- The only control on a pool robot: a finger presses it straight down, and it works a sealed switch below.
- Datum: the guide's upright axis, heights from the top of the rubber web under it.
- Guide: an oval hole in the hull, 23.4 × 20.8 mm at 3 mm up, tapering to 22.5 × 19.9 mm at 20 mm. Below 3 mm it widens by about 1.1 mm a side, which leaves a shoulder.
- The hull slopes by 28° here; the face should lie with it, its centre 20 mm up.
- Switch plunger: 3.4 mm wide, tip at 1.55 mm, on the axis. Travel 1.4 mm, about 3 N.
- Water stands around it and must drain. Sun and chlorine.
- One per robot, 60,000 a year.

It is seen, and stands in the sun, so it is moulded in ASA.

The body is an upright oval, cut off at 28°. Seen square on, that cut is a round face about 22 mm across, and the oval can turn by only some 11° either way in its guide, which moves the sides of the face up or down by about 1.1 mm. The sides taper by 1.6° like the guide, which keeps about 0.27 mm of play a side at rest. The face's edge is rounded by 1 mm.

A flange 1.6 mm thick catches under the guide's shoulder and keeps the button in. Its foot rests 1.4 mm over the web, so the web ends the stroke and the switch isn't overloaded.

Inside it is hollow, with walls of about 1.7 mm and a face of 1.8 mm, to avoid sink marks. A stem 3 mm wide at its foot reaches down to the plunger. It is a cross of two ribs, each 1 mm thick at the face and 0.6 mm at the foot. A solid stem would be 3.4 mm thick where it meets the face, nearly twice the face's own thickness, and would leave a sink mark in the middle of the face.

A notch 4 mm wide in the foot lets the water out of the hollow and past the flange. But the web closes the guide below, so without an outlet there some 8 mm of water stays in it on a level robot, up to the hull's low edge. The hull's designer is therefore asked for a 4 mm hole through the guide's wall at the notch, which is on the uphill side, centred 3.5 mm up. It drains all but the last 1.5 mm into the flooded hull, and leaves 1 mm of wall under it to clamp the web's rim. The pump's suction reaches the button through this hole: with the filter blocked, 0.05 bar on some 350 mm² pulls it down with 1.8 N at most, less than the 3 N that work the switch. The mould parts under the flange.

The model, in build123d:

```python
"""Button, drawn at its place in the robot: the guide's axis is at x = 0, y = -134.6, the top of the web at z = 87.5, and the hull falls toward -y."""

import math
from build123d import *

DRAFT = 1.0
PIN_DRAFT = 0.6
DECK_Z = 112
BUTTON_Y, BUTTON_Z, BUTTON_D, BUTTON_TILT = -134.6, 107.5, 22, 28
BUTTON_FOOT_Z = 88.9
BUTTON_FLANGE = 1.5


def slope(degrees):
    return math.tan(math.radians(degrees))


def outline(corners, grow=0.0, height=0.0):
    """A closed outline through corners (u, v, radius), grown all round."""
    points = [Vector(u, v, height) for u, v, _ in corners]
    hand = math.copysign(1, sum(a.cross(b).Z for a, b in zip(points, points[1:] + points[:1])))
    marks = []
    for k, (point, (_, _, radius)) in enumerate(zip(points, corners)):
        arrive, leave = (point - points[k - 1]).normalized(), (points[(k + 1) % len(points)] - point).normalized()
        turn = math.atan2(arrive.cross(leave).Z, arrive.dot(leave))
        out = (arrive + leave).cross(Vector(0, 0, hand)).normalized()
        point, convex = point + out * (grow / math.cos(turn / 2)), math.copysign(1, turn * hand)
        radius = max(radius + convex * grow, 0.3) if radius else 0
        reach, sag = radius * abs(math.tan(turn / 2)), radius * (1 / math.cos(turn / 2) - 1)
        marks.append((point - arrive * reach, point - out * (convex * sag), point + leave * reach, radius))
    edges = []
    for before, (start, middle, end, radius) in zip(marks[-1:] + marks, marks):
        edges += [Edge.make_line(before[2], start)] + ([Edge.make_three_point_arc(start, middle, end)] if radius else [])
    return Wire(edges)


def rectangle(u, v, width, length, radius=0.0):
    return [(u + a * width / 2, v + b * length / 2, radius) for a, b in ((1, -1), (1, 1), (-1, 1), (-1, -1))]


def prism(corners, root, tip, grow=0.0, draft=DRAFT, on=Plane.XY):
    """An outline raised from height root, where it has its size, to height tip; it narrows by the draft."""
    if not draft:
        return Solid.extrude(Face(on * outline(corners, grow, root)), on.z_dir * (tip - root))
    return Solid.make_loft([on * outline(corners, grow, root), on * outline(corners, grow - abs(tip - root) * slope(draft), tip)], ruled=True)


def slab(x0, x1, y0, y1, z0, z1):
    return Solid.make_box(abs(x1 - x0), abs(y1 - y0), abs(z1 - z0), Plane((min(x0, x1), min(y0, y1), min(z0, z1))))


def button_oval(grow, root, tip, draft=1.6):
    """The round button, as its upright guide sees it."""
    rings = [(grow, root), (grow - abs(tip - root) * slope(draft), tip)]
    return Solid.make_loft([Wire([Edge.make_ellipse(BUTTON_D / 2 + g, BUTTON_D / 2 * math.cos(math.radians(BUTTON_TILT)) + g, Plane((0, BUTTON_Y, z)))]) for g, z in rings], ruled=True)


def button_face(depth=0.0):
    """All that lies over the button's slanted face, or over a plane depth under it."""
    return Location((0, BUTTON_Y, BUTTON_Z), (BUTTON_TILT, 0, 0)) * slab(-30, 30, -30, 30, -depth, 30)


def button_drain(grow=0.0):
    """The notch in the button's foot that lets the water out, toward the drain hole in the guide."""
    return prism(rectangle(0, BUTTON_Y + BUTTON_D / 2, 4, 10), BUTTON_FOOT_Z - 1, BUTTON_FOOT_Z + 3, grow, 3)


with BuildPart() as button:
    add(button_oval(0.45, BUTTON_FOOT_Z + 1, DECK_Z + 6))
    add(button_face(), mode=Mode.SUBTRACT)
    fillet(button.faces().filter_by(GeomType.PLANE).sort_by(Axis.Z)[-1].edges(), 1)
    # flange, hollow and stem
    add(button_oval(BUTTON_FLANGE, BUTTON_FOOT_Z, BUTTON_FOOT_Z + 1.6, 0))
    add(button_oval(-1.2, BUTTON_FOOT_Z - 1, DECK_Z + 6) - button_face(1.8), mode=Mode.SUBTRACT)
    add(button_drain(), mode=Mode.SUBTRACT)
    # the stem is a cross, thinner than the face where they meet, so that it leaves no sink mark
    add([prism(rectangle(0, BUTTON_Y, width, length), BUTTON_Z - 1, BUTTON_FOOT_Z, draft=PIN_DRAFT) for width, length in ((3.4, 1), (1, 3.4))])

result = button.part
```
